A walking clockwork toy needs a shaft that takes torque from one gear to two cranks, which move its legs in turn.

Positions run along the shaft from its middle:
- Bearings: plain moulded holes of 1.6 mm, from −5.8 to −4.8 and from 1.6 to 5.8 mm.
- Gear: moulded nylon, fitted from the negative end and fixed to the shaft. Its pinion, 2.4 mm across the tooth roots, lies from −2.5 to −0.8 mm. Its wheel and a 3.6 mm hub lie from −0.8 to 1.5 mm.
- Cranks: moulded acetal, with inner faces at ±5.9 mm and room for 1.8 mm of shaft. They must stand 180° apart without a jig.
- The bores of gear and cranks will be made to suit.
- Loads: 1.1 N mm of torque, and 0.3 N from one leg at 9 mm.
- Yearly number: 25,000.

Bending is slight: 0.3 N × 3.1 mm on a flattened end with a section modulus of 0.23 mm³ gives 4 MPa. What matters is that three pressed-on parts stay put, so the shaft is steel. It is 1.5 mm thick, with 0.1 mm of play in its bearings, and 15.4 mm long.

The gear can't be pressed on under its pinion, where the wall is only about 0.4 mm thick. So the shaft has a thicker seat, 2 mm across, under the wheel and hub alone, from −0.4 to 1.5 mm. It is knurled against turning, and its end gives the gear a stop.

Each end has a flat 0.3 mm deep and 1.8 mm long, on opposite sides. The flats set the cranks 180° apart as they are pressed on. Chamfers of 0.3 mm lead them in.

Cold heading from wire suits 25,000 a year: the seat is upset and one flat formed in a blow, and the other flat is trimmed.

CAD program (CadQuery, mm):

```python
"""Crankshaft. A knurled seat for the crank gear, drawn smooth without its knurl, and flats on opposite sides of its ends that set the cranks 180 degrees apart."""

import cadquery as cq

END_PLAY = 0.1
SHAFT_D = 1.5
LEAD_IN = 0.3
SEAT_D, SEAT_L, FLAT = 2, 1.9, 0.3
CASE_HALF = 5.8
PARTITION_Z = 0.8
PARTITION_T = 0.8
CRANK_BORE = 1.8
SPRING_FACE = PARTITION_Z + PARTITION_T
SEAT_END = SPRING_FACE - END_PLAY
CRANK_X = CASE_HALF + END_PLAY
CRANKSHAFT_END = CRANK_X + CRANK_BORE

shaft = cq.Workplane("XY").cylinder(2 * CRANKSHAFT_END, SHAFT_D / 2).edges("%CIRCLE").chamfer(LEAD_IN)
seat = cq.Workplane("XY", origin=(0, 0, SEAT_END - SEAT_L)).circle(SEAT_D / 2).extrude(SEAT_L)
flats = (
    cq.Workplane("XY")
    .pushPoints([(0, -side * (SHAFT_D - FLAT), side * CRANKSHAFT_END) for side in (-1, 1)])
    .box(SHAFT_D, SHAFT_D, 2 * CRANK_BORE)
)

result = shaft.union(seat).cut(flats)
```
